Small 4 mm inductive switches are to be held against the front of a gripper, one on each side. Datum for the right side: the midpoint between the two fixing threads, on the housing's face.

- Fixing: two M2.5 × 8 cap screws, heads 4.5 mm, one above the other and 5.7 mm apart. The threads are 6.3 mm deep.
- Switch: 4 mm round, vertical, its axis 5 mm to the right of the screws. On the left side of the gripper everything is mirrored.
- The user slides the switch to its height and then locks it; its cable leaves upward.
- Below, a cam turns: keep above −6.5 mm.
- It may stand at most 10 mm off the face.
- Dry workshop, up to 60 °C.
- 2,000 a year, at low unit cost.

One shape can serve both sides if it works upside down. The switch's channel therefore runs right through from top to bottom, and the screws sit symmetrically about mid-height. Turned by half a turn, the right bracket becomes the left one, and 2,000 a year come from a single cavity.

It is moulded in glass-filled PA6, stiff enough to clamp and gentle on the switch. Channel and screw holes all face the direction in which the tool opens, so no slides are needed; the channel and the counterbores have 1° of draft.

The block is 12 × 12 × 5 mm. Its channel is 3.7 mm deep for a 4 mm switch, so the bracket tips onto its far edge, 3 mm beyond the screws, and pinches the switch against the housing with 3/8 of their force; 1.3 mm of plastic remains over it. The screw heads sit in 4.7 mm counterbores on 2.7 mm of plastic. That leaves 5.3 mm of screw for the 6.3 mm threads. The lower edge is at −6 mm, clear of the cam.

The part in OpenSCAD (millimetres):

```openscad
/* Sensor bracket, as on the right side: origin in the middle of its back, 3 mm to the right of the datum between the threads; y is up, z points off the housing's face.
PIVOT_X (the switch's axis), BRACKET_SCREW_X and BRACKET_X count from the gripper's middle. */

$fn = 96;
eps = 0.01;

M25_CLEAR = 2.7;
PIVOT_X = 22;
BRACKET_SCREW_X = 17;
BRACKET_SCREW_PITCH = 5.7;
BRACKET_W = 12;
BRACKET_T = 5;
BRACKET_X = 20;
BRACKET_R = 0.5;
DRAFT = 1;
BRACKET_BORE_D = 4.7;
BRACKET_GRIP = 2.7;
SWITCH_D = 4;  // clamps a 4 mm inductive switch against the housing
SWITCH_BED = 3.7;


module bracket_block() {
    intersection() {
        // the lower spheres lie below the back, so that its edges stay sharp
        hull()
            for (z = [-2 * BRACKET_R, BRACKET_T - BRACKET_R]) {
                c = BRACKET_W / 2 - z * tan(DRAFT) - BRACKET_R / cos(DRAFT);
                for (x = [-c, c], y = [-c, c])
                    translate([x, y, z]) sphere(BRACKET_R);
            }
        translate([-BRACKET_W, -BRACKET_W, 0])
            cube([2 * BRACKET_W, 2 * BRACKET_W, 2 * BRACKET_T]);
    }
}


module switch_bed() {
    centre = SWITCH_BED - SWITCH_D / 2;
    r = SWITCH_D / 2 - 0.01;
    low = -SWITCH_D;  // keeps the lower rounding clear of the back
    w_low = SWITCH_D / 2 + (centre - low) * tan(DRAFT);
    w_top = SWITCH_D / 2 + (centre - SWITCH_BED) * tan(DRAFT);
    translate([PIVOT_X - BRACKET_X, 0, 0])
        rotate([90, 0, 0])
            linear_extrude(2 * BRACKET_W, center = true)
                offset(r = r) offset(delta = -r)
                    polygon([[-w_low, low], [w_low, low], [w_top, SWITCH_BED], [-w_top, SWITCH_BED]]);
}


module screw_hole() {
    cylinder(h = BRACKET_T, r1 = BRACKET_BORE_D / 2, r2 = BRACKET_BORE_D / 2 + BRACKET_T * tan(DRAFT));
    translate([0, 0, -BRACKET_GRIP - eps])
        cylinder(h = BRACKET_GRIP + 2 * eps, d = M25_CLEAR);
}


difference() {
    bracket_block();
    switch_bed();
    for (side = [-1, 1])
        translate([BRACKET_SCREW_X - BRACKET_X, side * BRACKET_SCREW_PITCH / 2, BRACKET_GRIP])
            screw_hole();
}
```
